Please design the sheet for the stator of a small two-pole fan motor: 20 to a 10 mm stack, 10 million a year. Datum is the shaft axis, with the coil towards -x.

- Rotor magnet: 25 mm diameter. Unpowered, it must park off the coil's axis, which lies along y, so that it always starts anticlockwise, from +x towards +y.
- Coil core: a bar along y at x = -31, bridging two legs whose inner faces are at y = ±16.5. Its dovetail tongues are 3.48 mm wide at the neck, 5.08 at the end and 3.5 long, for a press fit.
- Coil former: reaches x = -20.8 between the legs.
- Bracket pegs: 5.4 mm, at (0, ±24).
- Sensor tower: 6.2 mm wide, out to radius 16.6, turned 24° from -x towards +y.
- Cover: grips the edges 60 mm apart and stops on the legs at x = -35.

Peak flux is about 90 µWb, alternating at 45 Hz. The air is cold and damp.

Flux that alternates at 45 Hz calls for thin insulated sheet, so I take 0.5 mm M400-50A. Its punched edges are bare steel and would rust in the damp, so the core is varnished once the coil core is pressed in and the coil and sensor are soldered; any sooner, varnish would foul the press fit and the solder. The coat is at most 0.05 mm thick: the 5.6 mm peg holes keep 5.5 mm for the 5.4 mm pegs, the magnet keeps 0.45 mm of its 0.5 mm gap to turn in, and the cover grips 60.1 mm at most. Ten million a year means a progressive die, with two 3.5 mm pilot holes.

The bore is 26 mm, a 0.5 mm gap. Two opposite quadrants are cut back 0.7 mm, so half of each pole has a 1.2 mm gap and the magnet settles towards the other half. A 2 mm slot parts the poles. The 0.6 mm bridges left behind it keep the sheet whole; saturated at 2 T they waste 2 x 0.6 x 10 x 2 = 24 µWb, about a quarter of the flux, which is the price of a sheet in one piece.

The sensor pocket is 6.8 mm wide and reaches 16.8 mm, clearing the tower by 0.3 mm a side. Peg holes are 5.6 mm. The sockets are 3.4 and 5.0 mm wide, 0.08 less than the tongues, so the core presses in tight; their corners are rounded 0.3 for the punch. Four 2 mm dimples, 0.2 deep and 0.04 oversize, lock each sheet to the next.

The part in CadQuery (millimetres):

```python
"""Stator lamination."""

import cadquery as cq

SHEET = 0.5
CORE_W, CORE_FRONT, CORE_BACK, FRONT_R, BACK_R = 60, 15.5, -35, 8, 3
SCREW_Y, SCREW_HOLE = 24, 5.6  # the brackets' pegs still enter once the core is varnished, up to 0.05 thick
PILOT_X, PILOT_Y, PILOT_D = -10, 23.5, 3.5
BORE_R, STEP = 13, 0.7  # half of each pole is cut back, which parks the magnet off dead centre and draws it on where the current reverses
NOTCH_W, BRIDGE = 2, 0.6  # slots part the poles, and the thin bridges behind them saturate
POCKET_W, POCKET_R, ADVANCE = 6.8, 16.8, 24  # the sensor stands ahead of the slot, so that the current reverses in time
WINDOW_X, WINDOW_Y = -17.3, 16.5
TAIL_L = 3.5
TAIL_NECK = 3.4
TAIL_END = 5
TAIL_R = 0.3
BAR_X = -31  # the coil core stands a little proud of the legs' ends
DIMPLE_D, DIMPLE_H, DIMPLE_FIT = 2, 0.2, 0.04  # half-sheared pegs lock the stack
STATOR_DIMPLES = [(x, s * y) for x, y in ((9.5, 14), (BAR_X, 23)) for s in (1, -1)]
SCREWS = [(0, -SCREW_Y), (0, SCREW_Y)]


def dovetail(fit=0):
    """Corners of the +y socket for the coil core's tongue, about the core's own middle; fit widens them to the tongue's."""
    neck, end = (TAIL_NECK + fit) / 2, (TAIL_END + fit) / 2
    return [(neck, WINDOW_Y), (end, WINDOW_Y + TAIL_L), (-end, WINDOW_Y + TAIL_L), (-neck, WINDOW_Y)]


def stator_plate():
    side, seat = CORE_W / 2, [(BAR_X + x, y) for x, y in dovetail()]
    half = [(CORE_FRONT, side), (CORE_BACK, side), (CORE_BACK, WINDOW_Y), *seat[::-1], (WINDOW_X, WINDOW_Y)]
    tail_y = WINDOW_Y + TAIL_L + 1
    tails = cq.selectors.BoxSelector((CORE_BACK - 1, -tail_y, 0), (BAR_X + TAIL_END, tail_y, SHEET))
    window = cq.selectors.BoxSelector(
        (WINDOW_X - 1, -WINDOW_Y - 1, 0), (WINDOW_X + 1, WINDOW_Y + 1, SHEET)
    )
    return (
        cq.Workplane("XY")
        .polyline(half + [(x, -y) for x, y in half[::-1]])
        .close()
        .extrude(SHEET)
        .edges("|Z and >X")
        .fillet(FRONT_R)
        .edges("|Z and <X and (<Y or >Y)")
        .fillet(BACK_R)
        .edges("|Z")
        .edges(tails)
        .fillet(TAIL_R)
        .edges("|Z")
        .edges(window)
        .fillet(1)
    )


def stator_opening():
    step = (
        cq.Workplane("XY")
        .circle(BORE_R + STEP)
        .extrude(SHEET)
        .intersect(cq.Workplane("XY").box(2 * BORE_R, 2 * BORE_R, SHEET, centered=False))
    )
    notch = (
        cq.Workplane("XY", origin=((CORE_FRONT + WINDOW_X) / 2, 0, 0))
        .box(CORE_FRONT - WINDOW_X - 2 * BRIDGE, NOTCH_W, SHEET, centered=(True, True, False))
        .edges("|Z")
        .fillet(TAIL_R)
    )
    pocket = (
        cq.Workplane("XY", origin=(-POCKET_R, 0, 0))
        .box(POCKET_R, POCKET_W, SHEET, centered=(False, True, False))
        .edges("|Z")
        .fillet(TAIL_R)
        .rotate((0, 0, 0), (0, 0, 1), -ADVANCE)
    )
    return (
        cq.Workplane("XY")
        .circle(BORE_R)
        .extrude(SHEET)
        .union(step)
        .union(step.rotate((0, 0, 0), (0, 0, 1), 180))
        .union(notch)
        .union(pocket)
    )


screw_holes = cq.Workplane("XY").pushPoints(SCREWS).circle(SCREW_HOLE / 2).extrude(SHEET)
pilot_holes = (
    cq.Workplane("XY")
    .pushPoints([(PILOT_X, PILOT_Y), (PILOT_X, -PILOT_Y)])
    .circle(PILOT_D / 2)
    .extrude(SHEET)
)
pegs = (
    cq.Workplane("XY")
    .pushPoints(STATOR_DIMPLES)
    .circle((DIMPLE_D + DIMPLE_FIT) / 2)
    .extrude(-DIMPLE_H)
)
dimples = (
    cq.Workplane("XY", origin=(0, 0, SHEET))
    .pushPoints(STATOR_DIMPLES)
    .circle(DIMPLE_D / 2)
    .extrude(-DIMPLE_H)
)

result = (
    stator_plate()
    .cut(stator_opening())
    .cut(screw_holes)
    .cut(pilot_holes)
    .union(pegs)
    .cut(dimples)
)
```
